- Job: one of two long members at the top of a small tracked robot's frame. It carries half of a 2 kg payload and ties the running gear to the cross members.
- Datum: mid-length, on the underside. Every fixing below lies on the rail's centreline.
- From below: a bracket with M3 clearance holes at ±7 mm, and cross bars with M3 clearance holes at ±47.5 mm. Each bar also has a 3 mm spring pin, 5.5 mm to one side of its screw. The side differs between left and right, and 7 mm of pin stands above the bar.
- From above: a payload plate on spacers, M3 screws at ±23 mm.
- Room: a USB plug crosses about 54 mm from the middle, 12.45 mm above the underside. Stay within ±100 mm lengthwise.
- Load: people lift the loaded robot, 30 N, by one end of a rail.
- Indoor use; 4,000 a year.

The plug sets the height: a 12 mm bar passes 0.45 mm below it. That still leaves room for blind M3 holes drilled 9 mm deep from either face. At 6 mm thick the bar keeps 1.5 mm of metal at each side of a thread.

Lifting 30 N at the end, 83 mm from the bracket's screw, gives 2,490 N mm. With the tapped hole taken out, the section modulus there is about 85 mm³, so the stress is about 30 MPa, low for 6063-T6.

Stock flat bar is sawn to 180 mm, and the holes are milled in. Pin holes lie on both sides of each cross bar screw, 8 mm deep, so either rail fits either side and the workshop stocks one spare. The ends step down by 2.5 mm and are chamfered, and each has two countersunk 5 mm cross holes. Tumbling and anodising finish it for handling.

The model, in CadQuery:

```python
"""Rail."""

import math
import cadquery as cq

M2, M3, M4 = 2, 3, 4
TAP_DRILL = {M2: 1.6, M3: 2.5, M4: 3.3}
DRILL_POINT = 118
LEAD_IN = 0.3
RAIL_L, RAIL_H, RAIL_T = 180, 12, 6
RAIL_STEP_X, RAIL_STEP, RAIL_CHAMFER = 69, 2.5, 2.5
RAIL_HOLES_X, RAIL_HOLE_Z, RAIL_HOLE_D, RAIL_HOLE_SINK = (63, 72), 5.2, 5, 6.2
DECK_HOLE_X = 23
RAIL_THREAD, RAIL_DRILL = 7, 9
BAR_X = 47.5
FRAME_PIN_X = 5.5
FRAME_PIN_D = 3
RAIL_PINS_X, RAIL_PIN_DRILL = (BAR_X - FRAME_PIN_X, BAR_X + FRAME_PIN_X), 8  # either rail fits either side
BRACKET_SCREW_X = 7


def blind_hole(d, drilled):
    """The room of a drilled hole that runs down from z = 0, with its lead-in and drill point."""
    return (
        cq.Workplane("XZ")
        .polyline([(0, 0), (d / 2 + LEAD_IN, 0), (d / 2, -LEAD_IN), (d / 2, -drilled), (0, -drilled - d / 2 / math.tan(math.radians(DRILL_POINT / 2)))])
        .close()
        .revolve(360, (0, 0, 0), (0, 1, 0))
    )


def tapped(d, lead_in, thread, drilled):
    """The room of a blind tapped hole that runs down from z = 0: lead-in, thread, core hole and drill point."""
    core = TAP_DRILL[d] / 2
    return (
        cq.Workplane("XZ")
        .polyline([(0, 0), (d / 2 + lead_in, 0), (d / 2, -lead_in), (d / 2, -thread), (core, -thread), (core, -drilled), (0, -drilled - core / math.tan(math.radians(DRILL_POINT / 2)))])
        .close()
        .revolve(360, (0, 0, 0), (0, 1, 0))
    )


steps = (
    cq.Workplane("XY", origin=(0, 0, RAIL_H - RAIL_STEP / 2))
    .pushPoints([(s * (RAIL_L / 2 + RAIL_STEP_X) / 2, 0) for s in (-1, 1)])
    .box(RAIL_L / 2 - RAIL_STEP_X, RAIL_T, RAIL_STEP)
)
rail = (
    cq.Workplane("XY")
    .box(RAIL_L, RAIL_T, RAIL_H, centered=(True, True, False))
    .cut(steps)
    .faces("<X or >X")
    .edges(">Z")
    .chamfer(RAIL_CHAMFER)
)
for side in ("<Y", ">Y"):
    rail = (
        rail.faces(side)
        .workplane(origin=(0, 0, 0))
        .pushPoints([(s * x, RAIL_HOLE_Z) for s in (-1, 1) for x in RAIL_HOLES_X])
        .cskHole(RAIL_HOLE_D, RAIL_HOLE_SINK, 90)
    )

screw = tapped(M3, LEAD_IN, RAIL_THREAD, RAIL_DRILL)
screw_up = screw.rotate((0, 0, 0), (1, 0, 0), 180)
pin_up = blind_hole(FRAME_PIN_D, RAIL_PIN_DRILL).rotate((0, 0, 0), (1, 0, 0), 180)
for s in (-1, 1):
    rail = rail.cut(screw.translate((s * DECK_HOLE_X, 0, RAIL_H)))
    for x in (BRACKET_SCREW_X, BAR_X):
        rail = rail.cut(screw_up.translate((s * x, 0, 0)))
    for x in RAIL_PINS_X:
        rail = rail.cut(pin_up.translate((s * x, 0, 0)))

result = rail
```
